Background: a toy robot's head turns on its torso by hand. The head is a shell in two halves that meet on the upright plane through the neck's axis; this is the rear half. Heights are from the top of the torso's collar at the neck; beside the head the collar's two sides rise to +8.4, 41 mm apart at 0 and 47 at their tops.
- Neck: the collar's bore is 14 mm and runs from 0 down to -5.5, with free room below. It is open from -1.6 to -4.3, where an O-ring of 13.5 x 2 sits on the neck and holds the head's pose. The torso also closes in two halves, round the neck.
- Front half: its outline at the joint is 47 mm wide and 52 high, with round ear studs at +24.3 that reach 58.4 over both. Two 5 mm bosses on the centre line, at +11 and +41, stand 1 mm past the joint and take 2.6 x 10 pan-head screws from behind.
- Four leads of 0.9 mm pass down the neck's axis. A tie round them, 7.4 mm long, must not pull through.
- Load: 90 N straight up on the crown for ten seconds, shared by both halves.
- 200,000 a year.

ABS, moulded, suits a light shell that is dropped and pulled. The wall is 1.6 mm, and the back bulges up to 23.5 mm behind the joint.

Since the torso closes round the neck, the neck can be rigid: half a hollow peg of 13.8 mm with half a flange of 18 mm under the collar. The whole peg has about 61 mm² of section, so 90 N gives 1.5 MPa. The flange bears on about 87 mm² round the bore's bevelled mouth, at about 1 MPa. Its faces are coned by 3 degrees so that the half leaves its mould.

The peg's floor has a 6 mm hole: wide enough for four leads, too small for the tie.

Each screw gets a tube with a 5.2 mm socket, 1 mm deep, which takes the front's boss and lines the halves up. Behind it come a 2.8 mm hole and a 5.4 mm well, so the heads sit deep, 2.6 mm from the joint, where a 10 mm screw still has a long grip.

CAD program (CadQuery, mm):

```python
"""Helmet back. The top of the torso's collar at the neck is z = 202, and the back lies at +y."""

import math
from itertools import accumulate
import cadquery as cq

WALL = 1.6
LEAN = math.tan(math.radians(1.5))  # draft of the sculpted sides
DRAFT = math.tan(math.radians(1))  # draft of flat faces
RIB_DRAFT = math.tan(math.radians(0.6))  # draft of ribs, bosses and bores
CONE = math.tan(math.radians(3))  # end faces of round parts that lie in the parting
PLAY = 0.1  # the neck's radius is this much under that of the collar's bore
BOSS_D, WELL_D, WELL_OUTER_D, SCREW_HOLE_D = 5, 5.4, 8, 2.8
SPIGOT = 1  # each boss enters its well's socket this far, and locates the halves
NECK_Z = 202
SKULL = [(202.3, 17.8, 18.8, 17), (206, 19.9, 20.6, 19.5), (213, 21.5, 22.4, 22), (224, 22, 23.3, 23.5), (234, 21.3, 22.3, 23), (242, 18.6, 18.8, 20),
         (248, 13, 12.8, 14), (251, 7, 7, 7.5), (252, 2.5, 2.5, 2.5)]
HEAD_BAND = [(210, 19, 6, 6), (218, 22.7, 6.5, 6.5), (226, 23.6, 6.5, 6.5), (234, 23.3, 6.5, 6.5), (244, 19.8, 6.5, 6.5), (250, 14, 6.5, 6.5), (253, 8, 6, 6), (254, 3.5, 5, 5)]
EAR_Z, EAR_TIP_X, EAR_D, EAR_ROOT_D = 226.3, 29.2, 7.8, 6.4
HELMET_SCREWS = [(0, 243), (0, 213)]
NECK_D, NECK_FLANGE_D, NECK_EYE, NECK_WIRE_D = 14, 18, 5.5, 6
FLANGE = 1.8  # thickness of the neck's flange


def blend(rows, count):
    """Rows at even steps, on curves that pass through the given ones and never overshoot them."""
    steps = [math.hypot(b[0] - a[0], max(abs(v - u) for u, v in zip(a[1:], b[1:]))) for a, b in zip(rows, rows[1:])]
    rates = [[(v - u) / h for u, v in zip(a, b)] for a, b, h in zip(rows, rows[1:], steps)]
    slopes = [rates[0], *([2 * p * q / (p + q) if p * q > 0 else 0 for p, q in zip(a, b)] for a, b in zip(rates, rates[1:])), rates[-1]]
    starts, out = [0, *accumulate(steps)], []
    for i in range(count):
        s = i * starts[-1] / (count - 1)
        k = min(sum(s >= start for start in starts), len(steps)) - 1
        t, h = (s - starts[k]) / steps[k], steps[k]
        out.append(tuple((1 + 2 * t) * (1 - t) ** 2 * a + t * (1 - t) ** 2 * h * p + t * t * (3 - 2 * t) * b + t * t * (t - 1) * h * q
                         for a, b, p, q in zip(rows[k], rows[k + 1], slopes[k], slopes[k + 1])))
    return out


def stations(rows, inset, count):
    """Even (z, half width, depth) rows of a body whose faces lie by inset under those of the given rows."""
    fine = blend(rows, 240)
    if inset:
        low, high = rows[0][0] + inset, rows[-1][0] - inset
        levels = [low, *(r[0] for r in fine[::3] if low + 0.05 < r[0] < high - 0.05), high]
        near = [[(r, math.sqrt(inset**2 - (r[0] - z) ** 2)) for r in fine if abs(r[0] - z) < inset] for z in levels]
        fine = [(z, *(min(r[k] - off for r, off in around) for k in (1, 2))) for z, around in zip(levels, near)]
    return blend([r for r in fine if r[2] > 1 and 2 * r[1] > 1.5], count)


def half(body, inset=0):
    """What lies behind the parting at y = 0; a room runs a little past it."""
    behind = cq.Workplane("XY", origin=(0, -0.3 if inset else 0, 0)).box(80, 40, 300, centered=(True, False, False))
    return body.intersect(behind)


def arch(foot, width, out, lean, full):
    """Half a section, from side to side. full: 2 is an ellipse, 5 nearly square."""
    across, inward = cq.Vector(width, 0, 0), cq.Vector(lean, 0, 0)
    points = [foot + across, foot + out, foot - across]
    ways = [out - inward, inward - across, out * -1 - inward]
    return cq.Edge.makeSpline(points, [way * (8 * 2 ** (-1 / full) - 4) for way in ways], parameters=[0, 1, 2], scale=False)


def lump(rows, inset=0, full=2.3, count=14):
    """Half of a sculpted body, lofted upward, with draft on its sides and on both ends."""
    levels = stations([(z, x, back) for z, x, _, back in rows], inset, count)
    past, wires = 0.6, []
    for k, (z, width, depth) in enumerate(levels):
        a, b = levels[max(k - 1, 0)], levels[min(k + 1, count - 1)]
        steep = min(math.hypot(1, abs(b[1] - a[1]) / (b[0] - a[0])), 4)
        tilt = DRAFT * (1 - 2 * (z - levels[0][0]) / (levels[-1][0] - levels[0][0]))
        out = cq.Vector(0, 1, tilt)
        edge = arch(cq.Vector(0, 0, z) - out * past, width, out * (depth + past), min(LEAN * steep * depth, 0.3 * width), full)
        wires.append(cq.Wire.assembleEdges([edge, cq.Edge.makeLine(edge.endPoint(), edge.startPoint())]))
    return half(cq.Workplane(obj=cq.Solid.makeLoft(wires)), inset)


def turned(points, plane):
    """A body of revolution about the plane's y axis, from (radius, height) points."""
    return cq.Workplane(plane).polyline(points).close().revolve(360, (0, 0, 0), (0, 1, 0))


def along_x(z):
    return cq.Plane(origin=(0, 0, z), xDir=(0, -1, 0), normal=(0, 0, 1))


def along_y(x, z):
    return cq.Plane(origin=(x, 0, z), xDir=(1, 0, 0), normal=(0, 0, 1))


def along_z():
    return cq.Plane(origin=(0, 0, 0), xDir=(0, -1, 0), normal=(-1, 0, 0))


def drum(radius, start, end, plane, inset=0):
    """Half of a cylinder whose axis lies in the parting; start and end are the tips of its slightly conical faces."""
    r, a, b = radius - inset, start + inset, end - inset
    return half(turned([(0, a), (r, a + CONE * r), (r, b - CONE * r), (0, b)], plane), inset)


def well_tube(plane):
    return turned([(0, -1), (WELL_OUTER_D / 2, -1), (WELL_OUTER_D / 2 + 50 * RIB_DRAFT, 49), (0, 49)], plane)


def screw_well(plane):
    """From the parting outward: socket for the boss, screw hole, well for the head."""
    socket, hole, well, seat = BOSS_D / 2 + 0.1, SCREW_HOLE_D / 2, WELL_D / 2, SPIGOT + WALL
    return turned([(0, -1), (socket + 0.3, -1), (socket + 0.3, 0), (socket, 0.3), (socket, SPIGOT), (hole, SPIGOT), (hole, seat), (well, seat),
                   (well + 50 * RIB_DRAFT, seat + 50), (0, seat + 50)], plane)


def bore(diameter, start, end, plane):
    return turned([(0, start), (diameter / 2, start), (diameter / 2, end), (0, end)], plane)


neck, flange_z = along_z(), NECK_Z - NECK_EYE


def helmet_body(inset=0):
    root, rim, tip = EAR_ROOT_D / 2 - inset, EAR_D / 2 - inset, EAR_TIP_X - inset
    profile = [(0, 17), (7.6 - inset, 17), (7.6 - inset, 21 - inset / 4), (6.4 - inset, 23.8 - 0.7 * inset), (root, 25.6 - inset), (rim, tip - 0.6), (rim - 0.4, tip - 0.2), (0, tip)]
    ear = half(turned(profile, along_x(EAR_Z)), inset)  # flared studs on domed roots
    return (
        lump(SKULL, inset, 2.3, 18)
        .union(lump(HEAD_BAND, inset, 4, 18))
        .union(drum(NECK_D / 2 - PLAY, flange_z - FLANGE - 0.4, NECK_Z + 4, neck, inset))
        .union(ear)
        .union(ear.mirror("YZ"))
    )


room = helmet_body(WALL)
for x, z in HELMET_SCREWS:
    room = room.cut(well_tube(along_y(x, z)))

shell = (
    helmet_body()
    .union(drum(NECK_FLANGE_D / 2, flange_z - FLANGE - 0.6, flange_z + 0.2, neck))
    .cut(room)
    .cut(bore(NECK_WIRE_D, flange_z - 5, flange_z + 1, neck))
)
for x, z in HELMET_SCREWS:
    shell = shell.cut(screw_well(along_y(x, z)))

result = shell
```
